A cabinet's glass door needs an edge piece on its lock side; 4,000 a year.

Datum: the door's outer edge at mid height, on the front face. x runs toward the hinge, z inward.

- Pane: 4 mm glass, 414 mm high, edge at x 79, behind your part on 1.5 mm rubber. Its 8 mm holes are at x 92, ±55 and ±165 mm from mid height.
- Opening: 430 mm high. At top and bottom, lips at z 17 stop the door. Each carries a screw head, 9.4 mm across and 2.2 mm high, at x 24, 206.5 mm from mid height.
- Lock: 19 mm barrel with flats 16 mm apart. Its cam reaches 35 mm from the axis and must pass at least 4 mm behind a post whose edge is at x 35.5.

The strip holds half the pane's 1.8 kg and takes the slam. It must hide the pane's edge and fixings, with no screws on the front.

I fold a shallow tray from 1.21 mm DC01, with flanges at the outer edge and both ends. It is turret punched, bent, and powder coated after welding, since weld studs hold the pane without a mark of a screw in front.

The strip is 102 mm wide: 23 mm over the glass and 10 mm past the line of studs. At 422 mm high it clears the opening by 4 mm at top and bottom.

The flanges are 17 mm deep, so the end flanges land on the lips and take the slam, not the glass. Each would also land on a screw head, so a notch 12 mm wide and 3 mm deep clears it.

The lock's hole is 62 mm from the outer edge. The cam then reaches x 27, 8.5 mm behind the post. Two flats in the hole, 16.2 mm apart, keep the barrel from turning with the key.

CAD program (CadQuery, mm):

```python
"""Lock strip. The origin is at mid width and mid height: the outer edge is at x = 51, x runs away from the hinge, and y runs up."""

import cadquery as cq

WIDTH, DEPTH, HEIGHT = 600, 600, 506  # of the cabinet
SHEET = 1.21
RELIEF = 0.8
CORNER_GAP = 0.3  # between flanges that meet
SIDE = WIDTH / 2
FRONT = -DEPTH / 2
FRAME_FRONT = FRONT + 18.2
SKIRT = 38
LIP_SCREW_X = 275
DOOR_SIDE, DOOR_GAP, STRIP = SIDE - 1, 4, 102
DOOR_HEIGHT = HEIGHT - 2 * (SKIRT + DOOR_GAP)
STRIP_X = DOOR_SIDE - STRIP / 2
LOCK_DEPTH = FRAME_FRONT - SHEET - FRONT
DOOR_LOCK_X, DOOR_LOCK_Z = -237, 12
LOCK_D = 19
LOCK_FLAT = 16
LOCK_PLAY = 0.2


def relief(t):
    """From the outside of a square bend to the far side of its relief."""
    return 2 * t + RELIEF


def folded(workplane, start, end, depth, t):
    """The section of a sheet that runs from start to end and there folds up to depth."""
    return (
        workplane.moveTo(start, 0)
        .lineTo(end - 2 * t, 0)
        .tangentArcPoint((2 * t, 2 * t))
        .lineTo(end, depth)
        .lineTo(end - t, depth)
        .lineTo(end - t, 2 * t)
        .tangentArcPoint((-t, -t))
        .lineTo(start, t)
        .close()
    )


def lock_hole(depth):
    flats = cq.Workplane("XY").rect(2 * LOCK_D, LOCK_FLAT + LOCK_PLAY).extrude(depth)
    return cq.Workplane("XY").circle((LOCK_D + LOCK_PLAY) / 2).extrude(depth).intersect(flats)


def make_strip(depth):
    """A door strip, face on z = 0, folded at its ends and at its outer edge, which lies toward +x."""
    t = SHEET
    edge = folded(cq.Workplane("XZ"), -STRIP / 2, STRIP / 2, depth, t).extrude(
        DOOR_HEIGHT / 2 - relief(t), both=True
    )
    end = folded(
        cq.Workplane("YZ", origin=(-STRIP / 2, 0, 0)), 0, DOOR_HEIGHT / 2, depth, t
    ).extrude(STRIP - relief(t))

    # Above the corner reliefs the flanges run on until they nearly meet
    above = cq.Workplane("XY", origin=(0, 0, relief(t)))
    edge_flange = (
        above.center((STRIP - t) / 2, 0)
        .rect(t, DOOR_HEIGHT)
        .extrude(depth - relief(t))
    )
    end_flanges = (
        above.center(-(t + CORNER_GAP) / 2, 0)
        .pushPoints([(0, -(DOOR_HEIGHT - t) / 2), (0, (DOOR_HEIGHT - t) / 2)])
        .rect(STRIP - t - CORNER_GAP, t)
        .extrude(depth - relief(t))
    )
    return edge.union(end).union(end.mirror("XZ")).union(edge_flange).union(end_flanges)


strip = (
    make_strip(LOCK_DEPTH)
    .cut(lock_hole(SHEET).translate((-DOOR_LOCK_X - STRIP_X, DOOR_LOCK_Z, 0)))
    .cut(
        cq.Workplane("XY")
        .box(12, DOOR_HEIGHT, 3, centered=(True, True, False))
        .translate((LIP_SCREW_X - STRIP_X, 0, LOCK_DEPTH - 3))
    )  # clears the lip screws
)

result = strip
```
